Please design the nut that holds a 6 mm steel flange on the rear end of a torque-sensing tube.

The tube has an M32 x 1 thread, 4 mm long, that starts at its rear end; the flange's rear face is 4.5 mm from that end. The flange's hole is splined: twelve teeth reach in to 32.4 mm diameter, and the gaps between them run out to 36 mm. The spline carries all the torque. The nut only keeps the flange tight on its shoulder against up to 15 N m of bending from the tool's weight.

Once assembled, the nut sits in a greased round recess, 39 mm across and 4.8 mm deep, that must not touch it. It is tightened on the bench before that, with open access from behind. Quantity: 200 a year.

The recess decides most of this nut. A 38 mm outside leaves 0.5 mm all round, and a thickness of 4.5 mm leaves 0.3 mm at the end and brings the nut flush with the tube.

The face reaches past the 36 mm gaps of the spline and also bears on the twelve flange teeth, so it has enough seat in spite of the narrow rim.

A hexagon would not fit: one that clears 39 mm across its corners is under 34 mm across its flats, leaving less than 1 mm outside the thread. Four round slots in the rim do the job instead. They are cut to a 2.5 mm radius, 1.2 mm deep and about 4 mm wide at the rim, and run through the full thickness, so a four-lug socket drops on from behind. They leave 1.8 mm of wall over the thread.

C45 is strong enough for this light clamping. The nut is turned and threaded from bar, slotted, and blackened. It goes on with thread locker on clean, dry threads, because nobody can retighten it in the closed recess, and a nut that backs off by 0.3 mm touches the recess's floor.

The part in build123d (millimetres):

```python
"""Ring nut."""

import math
from build123d import *

EDGE = 0.3
ROOT_R = 0.6  # fillet in hollow corners where radii are asked for; this nut has none
NECK_D, NECK_R = 16.5, 1  # the one diameter that would take a larger fillet, and its radius; not used on this nut


def polar(radius, degrees):
    return radius * math.cos(math.radians(degrees)), radius * math.sin(math.radians(degrees))


NUT_THREAD = 32
NUT_D = 38
NUT_T = 4.5
NUT_SLOT = (5, 1.2)
NUT_OUT, NUT_IN = [(NUT_D, NUT_T)], [(NUT_THREAD, NUT_T)]


def length(steps):
    return sum(step[1] for step in steps)


def corners(steps, inside=False):
    """The (radius, z) corners of a stepped outside or bore, with a chamfer on each outer edge."""
    way, points, z = -1 if inside else 1, [], 0
    for k, (d, run, *own) in enumerate(steps):
        for near, end, along in ((k - 1, z, 1), (k + 1, z + run, -1)):
            rise = way * (d - steps[near][0]) / 2 if 0 <= near < len(steps) else d
            edge = min(own[0] if own else EDGE, rise)
            bevel = [(d / 2 - way * edge, end), (d / 2, end + along * edge)][::along] if edge > 0 else [(d / 2, end)]
            points += [(round(r, 4), round(h, 4)) for r, h in bevel]
        z += run
    return [p for k, p in enumerate(points) if k == 0 or p != points[k - 1]]


def root_radius(r):
    return NECK_R if r == NECK_D / 2 else ROOT_R


def roots(points, inside=False):
    """Which corners are hollow right angles with room for the root radius."""
    way, found = -1 if inside else 1, []
    for k, (a, b, c) in enumerate(zip(points, points[1:], points[2:]), 1):
        hollow = a[0] == b[0] and b[1] == c[1] and way * (c[0] - b[0]) > 0 or a[1] == b[1] and b[0] == c[0] and way * (a[0] - b[0]) > 0
        if hollow and min(math.dist(a, b), math.dist(b, c)) > root_radius(b[0]) + 0.05 and max(abs(a[1] - b[1]), abs(b[1] - c[1])) > 3 * ROOT_R:
            found.append(k)
    return found


def half_section(steps, inside=False, z=0, blind=False, radii=False):
    """The half section that is revolved for a stepped outside or bore."""
    points = corners(steps, inside)
    if blind:
        points = points[:-2] + [(steps[-1][0] / 2, length(steps))]
    section = ring_section([(r, z + h) for r, h in [(0, 0), *points, (0, points[-1][1])]])
    for r, h in [points[k] for k in roots(points, inside) if radii]:
        section = section.fillet_2d(root_radius(r), section.vertices().sort_by_distance((r, 0, z + h))[:1])
    return section


def ring_section(points):
    return Face(Wire.make_polygon([(r, 0, z) for r, z in points]))


def spanner_slots(rim_d, slot):
    """The centres of four round slots in a rim; slot: their diameter and depth."""
    return [polar(rim_d / 2 - slot[1] + slot[0] / 2, angle) for angle in range(0, 360, 90)]


def turned(outside, inside=None, radii=False):
    with BuildPart() as piece:
        revolve(half_section(outside, radii=radii), Axis.Z)
        if inside:
            revolve(half_section(inside, True, radii=radii), Axis.Z, mode=Mode.SUBTRACT)
    return piece.part


with BuildPart() as nut:
    add(turned(NUT_OUT, NUT_IN))
    with BuildSketch():
        with Locations(spanner_slots(NUT_D, NUT_SLOT)):  # for a four-lug socket
            Circle(NUT_SLOT[0] / 2)
    extrude(amount=NUT_T, mode=Mode.SUBTRACT)

result = nut.part
```
